Each robot has two of these, so 400 a year: the shell round a joint's frameless motor. Datum: the joint axis and the reducer's rear face, depths counted backward, angles anticlockwise from x as seen from the reducer.

- Reducer: 140 across; its 100 mm spigot enters 2.5. M6 on a 120 circle, every 30°: ten pass through into the reducer, and those at 30° and 210° hold your part to it beforehand. A 6 mm dowel at 195° on the same circle locates the drive in the robot's casting.
- Casting: seat face at 9.5, bore 108.
- Stator: 100 × 30, from 11.5 to 41.5, to be bonded; coils 95 across, to 47.5. Its leads leave backward at 25°, radius 44.
- Rear rotor bearing: 42 × 7, from 49.5, free to slide 0.3.
- Behind, at 58: a brake (three M4 on 71, from 60°), three M3 standoffs (radius 44.5, from 0°) and a heat sink (two M3 at x = ±10.5, y = 44.5).

Motor torque peaks at 13 N m. The joint's torque, up to 617 N m, and the arm's tilt of 695 N m also pass through your part into the casting. Motor heat must reach the casting.

Stator, rear bearing and casting bore must share one axis, and heat has to get out. The housing is therefore turned from 6061, which conducts well, and then drilled.

It is a flanged cup. The 140 mm flange is 9.5 thick and is clamped between reducer and casting. It passes the joint's torque on by friction: at a coefficient of 0.15 each of the ten M6 must press with 617,000 / (10 × 0.15 × 60) = 6,900 N. The tilt pulls at the worst of them with about 2,700 N. Together that is 9,600 N, and an M6 of class 12.9 gives about 16,000. Behind it a pilot of 107.9, 10 long, centres the drive in the 108 bore; the rest is 0.6 smaller, so that it slides in easily.

The stator is bonded into a 100.05 bore against a shoulder 1.5 mm wide. Torque loads the bond with only 13,000 / (π × 100 × 30 × 50) = 0.03 MPa. Heat loads it more: at 60 K above the temperature of bonding, the aluminium would outgrow the steel by 0.07 mm, and the wall pulls at the bond with about 69,000 × 60 × 0.0000116 × 3.6 / 50 = 3.5 MPa, and with more near the flange. So it needs a tough epoxy that keeps its strength when hot. The wall round it is about 3.6 mm.

The back wall is 8.5 thick and holds the bearing, with a lip behind it, and all the threads. The bearing's seat is bored to 42 H7, 42.000 to 42.025, and drawn at 42.01. The ring is 42.00 at most, so it can always slide; a seat of plain 42.00 could come out a little under that and grip it. An 8 mm hole lets the leads out. Sharp edges could cut the leads, so both are rounded by 0.4; the wall round the coils is only 0.5 from the hole and leaves no room for more. The two holding screws sit in counterbores with 3 mm under their heads, so nothing stands proud of the seat face. The dowel's hole is 0.02 under size for a press fit.

CAD program (build123d, mm):

```python
"""Large motor housing."""

import math
from build123d import *

CLEAR = {2: 2.4, 2.5: 2.9, 3: 3.4, 4: 4.5, 5: 5.5, 6: 6.6, 8: 9}
HEAD = {2: 3.8, 2.5: 4.5, 3: 5.5, 4: 7, 5: 8.5, 6: 10, 8: 13}  # ISO 4762
SEAT_PLAY = 0.1
RING_FIT = 0.01  # a ball bearing's ring is so much loose where it floats
LEAD_IN = 0.5
LEAD_ROUND = 0.4  # on both edges of the hole for the motor's leads; the wall round the coils is 0.5 from it
PILLAR_ANGLES = (0, 120, 240)
MOTOR_LEAD_ANGLE = 25
BOLTS = 12  # two of the flange's holes, the keepers, hold the drive together
DOWEL_ANGLE = 195
DOWEL_TIGHT = 0.02  # a hole that an m6 pin is pressed into is reamed so much under
FLOAT = 0.3
SINK_SCREW_X = 10.5


class LARGE:
    """Sizes of the large joint drive. z = 0 lies between motor housing and reducer, and the output looks up."""

    keepers, clamped = (1, 7), True  # this drive is screwed in from behind
    od, body, pcd = 140, 100, 120
    screw, keeper, brake_screw, dowel = (6, 60), (6, 35), (4, 25), (6, 12)
    keeper_grip, collar_t, sunk, case_d = 3, 9.5, 41, 108
    stator_d, stack, stack_top, overhang, rim = 100, 30, -11.5, 6, 2.5
    bearing, brake_pcd, pillar_r, lead_hole = (30, 42, 7), 71, 44.5, 8
    stack_z = stack_top - stack
    wall_z = stack_z - overhang - 2
    back_z = wall_z - bearing[2] - 1.5

DOWN = (Align.CENTER, Align.CENTER, Align.MAX)


def polar(r, angle):
    return r * math.cos(math.radians(angle)), r * math.sin(math.radians(angle))


def circle_of(pcd, count, start=0):
    return [polar(pcd / 2, start + 360 * k / count) for k in range(count)]


def seat_holes(s):
    return [p for k, p in enumerate(circle_of(s.pcd, BOLTS)) if k not in s.keepers]


def keeper_holes(s):
    return [circle_of(s.pcd, BOLTS)[k] for k in s.keepers]


def pillar_holes(s):
    return [polar(s.pillar_r, a) for a in PILLAR_ANGLES]


def brake_holes(s):
    return circle_of(s.brake_pcd, 3, 60)


def sink_holes(s):
    return [(side * SINK_SCREW_X, s.pillar_r) for side in (1, -1)]


def seat_dowel(s):
    return polar(s.pcd / 2, DOWEL_ANGLE)


def broken(points):
    """Corners (r, z); a third number chamfers that corner."""
    out = []
    for before, p, after in zip(points[-1:] + points[:-1], points, points[1:] + points[:1]):
        if len(p) == 2:
            out.append(p)
        else:
            out += [tuple(p[i] + (q[i] - p[i]) * p[2] / math.dist(p[:2], q[:2]) for i in (0, 1)) for q in (before, after)]
    return out


def half_section(points):
    """The sketch of a round piece, to be revolved about Z."""
    return Face(Wire.make_polygon([(r, 0, z) for r, z in broken(points)]))


def drilled(face, points, d, depth):
    with Locations(face), Locations(*points):
        Cylinder(d / 2, depth, align=DOWN, mode=Mode.SUBTRACT)


def level(z):
    return Plane.XY.offset(z)


def motor_housing_outline(s):
    """Outside and inside, each from the reducer's seat to the back."""
    r, pilot, lip = (s.case_d - SEAT_PLAY) / 2, -s.collar_t - 10, s.bearing[1] / 2 - 1.2
    stator, coils, floor = s.stator_d / 2 + 0.025, s.stator_d / 2 - s.rim + 1, s.wall_z - s.bearing[2] - FLOAT
    seat = (s.bearing[1] + RING_FIT) / 2  # bored H7
    outside = [(s.od / 2, 0, LEAD_IN), (s.od / 2, -s.collar_t), (r, -s.collar_t), (r, pilot), (r - 0.3, pilot - 1), (r - 0.3, s.back_z, LEAD_IN)]
    step = [(s.body / 2, -s.depth - 0.5), (stator, -s.depth - 0.5, LEAD_IN)] if s.body > s.stator_d else []
    inside = [(max(s.body / 2, stator), 0, LEAD_IN), *step, (stator, s.stack_z), (coils, s.stack_z), (coils, s.wall_z),
              (seat, s.wall_z, LEAD_IN), (seat, floor), (lip, floor), (lip, s.back_z)]
    return outside, inside


def back_threads(s):
    return pillar_holes(s) + (sink_holes(s) if s.sunk else [])


def lead_r(s):
    return s.pillar_r - 0.5


s = LARGE

outside, inside = motor_housing_outline(s)
wall = s.wall_z - s.back_z
with BuildPart() as housing:
    revolve(half_section(outside + inside[::-1]), Axis.Z)
    drilled(Plane.XY, seat_holes(s), CLEAR[s.screw[0]], s.collar_t)
    drilled(Plane.XY, keeper_holes(s), CLEAR[s.keeper[0]] if s.clamped else s.keeper[0], s.collar_t)
    if s.clamped:
        drilled(level(-s.keeper_grip), keeper_holes(s), HEAD[s.keeper[0]] + 1, s.collar_t)
    drilled(Plane.XY, [seat_dowel(s)], s.dowel[0] - DOWEL_TIGHT, s.collar_t)
    drilled(level(s.wall_z), back_threads(s), 3, wall)
    drilled(level(s.wall_z), brake_holes(s), s.brake_screw[0], wall)
    drilled(level(s.wall_z), [polar(lead_r(s), MOTOR_LEAD_ANGLE)], s.lead_hole, wall)
    fillet([e for e in housing.edges().filter_by(GeomType.CIRCLE) if abs(e.radius - s.lead_hole / 2) < 0.01], LEAD_ROUND)

result = housing.part
```
